- Holds the foot of an engine hood where its front and rear shells meet, one tab on each side of a rice transplanter. The front shell comes off for service; the rear one stays.
- Datum: the inside of the 3 mm plastic skin, on the seam.
- One M6 x 10 screw per shell, from outside, 13 mm before and behind the seam.
- The skin leans inward by 2 degrees.
- The nearest steel is a 30 mm square cross tube with 4 mm corner radii. Its rear face is 25 mm ahead of the seam, and its top is 30 mm below the screws. A frame rail's top lies 60 mm below the screws and must stay free.
- Load: somebody leaning on the hood, 200 N square to the skin.
- Heat and vibration from the engine.
- 200 a year.

Nobody can hold a nut behind the closed skin, so the tab itself is threaded. Plate of 6 mm gives M6 six turns of thread. It is S235, laser-cut to 50 x 73 mm, with two holes tapped afterwards. Both shells screw to the same plate, so their seam cannot step, and taking out the front screw leaves the rear shell held.

The plate lies along the skin, leaning with it. Its front edge reaches exactly to the cross tube's rear face and is welded there. It goes 59 mm below the screws, 1 mm short of the rail. Less the rounded corners of plate and tube, 21 mm of edge meet the tube.

With 100 N on each screw, 12 and 38 mm from the weld, the bending is 5 Nm. A section of 21 x 6 mm has a modulus of 126 mm³, which gives 40 MPa. The screws also sit about 44 mm above the weld's middle, so 200 N twist the plate with 8.8 Nm, or some 43 MPa of shear. S235 bears both.

The part in FreeCAD (millimetres):

```python
"""Hood tab. The origin lies midway between the screws, on the face away from the skin; the skin lies against z = 6. y runs up along the skin, x along the machine."""

import FreeCAD as App
import Part
from FreeCAD import Vector


def grid(xs, ys):
    return [(x, y) for x in xs for y in ys]


def both(size):
    return (-size, size)


HOOD_SCREWS = grid(both(13), [0])


def oblong(x0, x1, y0, y1, z0, z1, r):
    """A block from z0 to z1 with its upright edges rounded."""
    block = Part.makeBox(x1 - x0, y1 - y0, z1 - z0, Vector(x0, y0, z0))
    upright = [e for e in block.Edges if e.BoundBox.ZLength > (z1 - z0) / 2]
    return block.makeFillet(r, upright)


def through(shape, d, z0, z1, points):
    """Cuts round holes right through a shape that lies between z0 and z1."""
    for x, y in points:
        shape = shape.cut(Part.makeCylinder(d / 2, z1 - z0 + 2, Vector(x, y, z0 - 1)))
    return shape


tab = oblong(-25, 25, -59, 14, 0, 6, 4)
tab = through(tab, 6, 0, 6, HOOD_SCREWS)

result = tab
Part.show(result)
```
